A robot's removable side panel, 0.2 kg of 3.5 mm plastic, is held at four points, each by an M4 screw put in from outside, and this part joins one such point to the deck behind. Taking the panel's inner face at deck level as origin, the screw enters 22 mm up; the deck has two M3 threads 19 mm inward, 11 mm apart and level with each other, reached from above, and its edge stops 1 to 3.5 mm short of the panel. A hand may push on the panel with 50 N at the screw. Service will open and close the joint often, and 2,000 are needed a year.

An L of 3 mm DC01 steel with one bend is enough. The M4 thread is tapped straight into the upright, where 3 mm gives it about four pitches of steel. So the panel's plastic is only clamped, however often it comes off.

The same thickness makes the bracket stiff. A 50 N push at 22 mm bends the 22 mm wide upright with about 1 N m, or 31 MPa.

The foot is 26 mm long and has two 3.4 mm holes, whose slight play lets the upright be set against the panel before tightening. The upright is 30 mm high, which leaves 6 mm of metal above the thread. The inner bend radius is one thickness. After laser cutting, tapping and bending, the piece is tumbled and powder-coated, with the M4 thread plugged, as powder on its flanks would jam the screw.

The model, in FreeCAD:

```python
"""Side bracket."""

import math

import FreeCAD as App
import Part
from FreeCAD import Vector

CLEAR = {2.5: 2.9, 3: 3.4, 4: 4.5, 6: 6.6}
SIDE_BRACKET = (22, 26, 30)
SIDE_BRACKET_SCREW = (19, 5.5)
SIDE_SCREW_Z = 22
BRACKET_T = 3
FRONT = Vector(-1, 0, 0)
SIDE_BRACKET_HOLES = [(SIDE_BRACKET_SCREW[0], side * SIDE_BRACKET_SCREW[1]) for side in (-1, 1)]


def rounds(spots, d, z0, z1):
    """Upright cylinders at the spots."""
    return [Part.makeCylinder(d / 2, abs(z1 - z0), Vector(x, y, min(z0, z1))) for x, y in spots]


def cross_holes(spots, way, d, deep):
    """Holes that go so deep into the face that looks that way, from the points (x, y, z) on it."""
    return [Part.makeCylinder(d / 2, deep, Vector(*spot), -way) for spot in spots]


def bent_strip(foot, height, thickness, y):
    """The section of a bent sheet; the corner has an inner radius of one thickness."""
    t, r = thickness, 2 * thickness
    outer_mid = r - r * math.sqrt(0.5)
    inner_mid = r - t * math.sqrt(0.5)
    edges = [
        Part.LineSegment(Vector(0, y, height), Vector(0, y, r)),
        Part.Arc(Vector(0, y, r), Vector(outer_mid, y, outer_mid), Vector(r, y, 0)),
        Part.LineSegment(Vector(r, y, 0), Vector(foot, y, 0)),
        Part.LineSegment(Vector(foot, y, 0), Vector(foot, y, t)),
        Part.LineSegment(Vector(foot, y, t), Vector(r, y, t)),
        Part.Arc(Vector(r, y, t), Vector(inner_mid, y, inner_mid), Vector(t, y, r)),
        Part.LineSegment(Vector(t, y, r), Vector(t, y, height)),
        Part.LineSegment(Vector(t, y, height), Vector(0, y, height)),
    ]
    return Part.Face(Part.Wire([edge.toShape() for edge in edges]))


t, (width, foot, height) = BRACKET_T, SIDE_BRACKET
bracket = bent_strip(foot, height, t, -width / 2).extrude(Vector(0, width, 0))
bracket = bracket.cut(rounds(SIDE_BRACKET_HOLES, CLEAR[3], 0, t))
bracket = bracket.cut(cross_holes([(0, 0, SIDE_SCREW_Z)], FRONT, 4, t))

result = bracket
Part.show(result)
```
